- One sheet of the rotor core in a three-pole brushed motor; the finished core is 7.5 mm long.
- Turns inside magnets with a 23.5 mm bore, at up to 9,900 rpm.
- Shaft: journals 2.02 mm, with a knurl of 2.1 mm where the core must grip.
- A moulded insulator at each end is located by three pegs, 1 mm across, at radius 10.8, one on each pole's centre line.
- Each pole carries about 63 microwebers and a coil of 185 turns of 0.19 mm wire, wound in place through the gaps between poles.
- The core is handled as one piece before it reaches the shaft.
- 450,000 a year.

The flux reverses as the rotor turns, so the core is built from thin coated sheet to limit eddy currents: fifteen of 0.5 mm. At 450,000 a year a progressive die is the only sensible route, and it can also join the sheets.

The pole's neck is 4.4 wide. With 7.5 mm of core, 63 µWb makes 1.9 T, close to saturation, so a narrower neck would cost torque. The outside is 22.8 across, which leaves an air gap of 0.35 mm. The pole shoes span 104°, with gaps of almost 3 mm between them for winding.

Three half-sheared pegs, 1.5 across and 0.2 high, press into the next sheet with 0.02 of grip, and the stack leaves the die whole. With pegs on every sheet, the first sheet of each core would also lock to the core stamped before it, and the die would give one endless stack. So the sheet has a second form, one in every fifteen: the first of each core, with three 1.5 holes right through in place of the pegs. The die pierces them with punches that come in only at every fifteenth stroke. The next sheet's pegs grip in these holes just the same. They fill 0.2 of the 0.5 depth, so a hole takes 1.5 × 0.3 = 0.45 mm² of the neck's 33, or 1.4%, and the neck stays at 1.9 T. The 2.05 bore slides over the journals and grips only on the knurl. An open notch in each shoe takes an insulator peg.

The model, in FreeCAD:

```python
"""Lamination."""

import FreeCAD as App
import Part
from FreeCAD import Vector

STACK_BORE = 2.05
POLES, ROTOR_D, SHOE_BORE, SHOE_ARC, TOOTH_W, CORE_D = 3, 22.8, 19.2, 104, 4.4, 7
LAMINATION_T = 0.5
LOCK_D, LOCK_H, LOCK_R, LOCK_GRIP = 1.5, 0.2, 6, 0.02  # half-sheared pegs that interlock the stack in its die
PEG_D = 1
PEG_R = 10.8
PEG_PLAY = 0.1

Z = Vector(0, 0, 1)


def sector(bore, outside, arc, height):
    """A piece of a ring, centred on +X."""
    wedge = Part.makeCylinder(outside / 2, height, Vector(), Z, arc)
    wedge.rotate(Vector(), Z, -arc / 2)
    return wedge.cut(Part.makeCylinder(bore / 2, height))


def at_poles(shape):
    """Copies of a shape, one at each pole."""
    return [shape.rotated(Vector(), Z, i * 360 / POLES) for i in range(POLES)]


def rotor(tooth_w, height):
    tooth = Part.makeBox((SHOE_BORE + ROTOR_D) / 4, tooth_w, height, Vector(0, -tooth_w / 2, 0))
    shoe = sector(SHOE_BORE, ROTOR_D, SHOE_ARC, height)
    core = Part.makeCylinder(CORE_D / 2, height)
    star = core.multiFuse(at_poles(tooth) + at_poles(shoe)).removeSplitter()
    upright = [e for e in star.Edges if abs(e.CenterOfMass.z - height / 2) < 1e-6]
    return star.makeFillet(0.4, upright)


lamination = rotor(TOOTH_W, LAMINATION_T)

slot_w = PEG_D + PEG_PLAY
slot = Part.makeBox(PEG_D, slot_w, LAMINATION_T, Vector(PEG_R, -slot_w / 2, 0))
slot = slot.fuse(Part.makeCylinder(slot_w / 2, LAMINATION_T, Vector(PEG_R, 0, 0)))
lamination = lamination.cut(at_poles(slot))
lamination = lamination.cut(Part.makeCylinder(STACK_BORE / 2, LAMINATION_T))

lock = Part.makeCylinder((LOCK_D + LOCK_GRIP) / 2, LAMINATION_T + LOCK_H, Vector(LOCK_R, 0, 0))
lock_room = Part.makeCylinder(LOCK_D / 2, LOCK_H, Vector(LOCK_R, 0, 0))
lamination = lamination.multiFuse(at_poles(lock)).removeSplitter()
lamination = lamination.cut(at_poles(lock_room)).removeSplitter()

result = lamination
Part.show(result)
```
